- Purpose: piston and push rod of a single-acting 700 bar cylinder that drives a bending die.
- Datum: rear end, standing on the cylinder's floor at rest.
- Cylinder: 55 mm bore. A 16.7 mm oil port, centred 14 mm from the datum, must stay open to the oil.
- Seals to carry: U-cup 55 x 45 x 7 with a 1.5 mm back-up ring; guide ring 55 x 52 x 5.5.
- Head: 32 mm bush, 10 mm long, in a wall whose rear face is at 151 mm with a 36.6 mm opening. The ram must stop there after 63 mm.
- Return spring: 43.4 mm inside, 108 mm long at rest, between the ram and that wall.
- Die: socket 32 mm wide, its floor at 188 mm and mouth at 170; an M8 set screw at 179 mm pulls the die back.
- Load: 166 kN, up to 5 mm off axis.
- Dust reaches the rod. 3,000 needed yearly.

One turned piece serves as piston and rod, so there is no joint in the thrust. It is 42CrMo4 from bar ordered tempered to about 36 HRC, with a certified yield point of at least 900 MPa; carbide tools still turn it. The rod is induction hardened to 55 HRC, ground to 31.9 mm and hard chromed against dust. The stress is highest at the 28 mm set-screw groove: 166 kN / 616 mm² = 270 MPa, plus up to 385 MPa of bending when the load is 5 mm off. That makes 655 MPa on one side of the groove. Ordinary tempered 42CrMo4 bar of 40 to 100 mm is only guaranteed to yield at 650 MPa and would have no margin there, which is why the harder bar is ordered: 900 / 655 = 1.37.

A 24 mm tail, 22 mm long, holds the piston seal clear of the port and leaves a ring of space for oil. Behind the seal groove the lip is only 49 mm across, so the U-cup slips on without being stretched over the full piston. Ahead of it the land is 54.7 mm, leaving 0.15 mm for the back-up ring to bridge.

A 42.5 mm collar centres the spring. It ends at 88 mm, which sets the 63 mm stroke against the wall. Near the nose, a groove 9 mm wide and 28 mm across takes the set screw.

The part in build123d (millimetres):

```python
"""Ram."""

from build123d import *

POCKET_Y = 43
ROD_BORE = 32
BARREL_Y = -126
BORE = 55
BASE = 18
STROKE = 63
TAIL_D, TAIL_L, LIP_D = 24, 22, 49  # the tail keeps the seal groove ahead of the oil port
ROD_D, PISTON_D, PISTON_L, COLLAR_D = ROD_BORE - 0.1, BORE - 0.3, 21, 42.5
SEAL_Z = 24
SEAL_W = 9
SEAL_D = 45
WEAR_Z, WEAR_W, WEAR_D = 35.5, 5.6, 52
WAIST_D, WAIST_W = 28, 9  # the most stressed section: needs bar that yields at 900 MPa or more
RAM_Y = BARREL_Y + BASE
SPRING_Y = RAM_Y + TAIL_L + PISTON_L
SPRING_L = POCKET_Y - SPRING_Y
COLLAR_END = TAIL_L + PISTON_L + SPRING_L - STROKE
DIE_Y = 62
SOCKET_DEPTH, GRUB_Z = 18, 9
RAM_L, WAIST_Z = DIE_Y + SOCKET_DEPTH - RAM_Y, DIE_Y + GRUB_Z - RAM_Y


def section(*points):
    """Half section of a round piece, from (diameter, z) corners."""
    return Face(Wire.make_polygon([(d / 2, 0, z) for d, z in points]))


land, front = SEAL_Z + SEAL_W, TAIL_L + PISTON_L
with BuildPart() as ram:
    revolve(section((0, 0), (TAIL_D - 2, 0), (TAIL_D, 1), (TAIL_D, TAIL_L), (LIP_D - 1, TAIL_L), (LIP_D, TAIL_L + 1), (LIP_D, land), (PISTON_D, land), (PISTON_D, front),
                    (COLLAR_D, front), (COLLAR_D, COLLAR_END), (ROD_D, COLLAR_END), (ROD_D, RAM_L - 2), (ROD_D - 2, RAM_L), (0, RAM_L)), Axis.Z)
    for root, z, width in ((SEAL_D, SEAL_Z, SEAL_W), (WEAR_D, WEAR_Z, WEAR_W), (WAIST_D, WAIST_Z - WAIST_W / 2, WAIST_W)):
        revolve(section((root, z), (BORE, z), (BORE, z + width), (root, z + width)), Axis.Z, mode=Mode.SUBTRACT)

result = ram.part
```
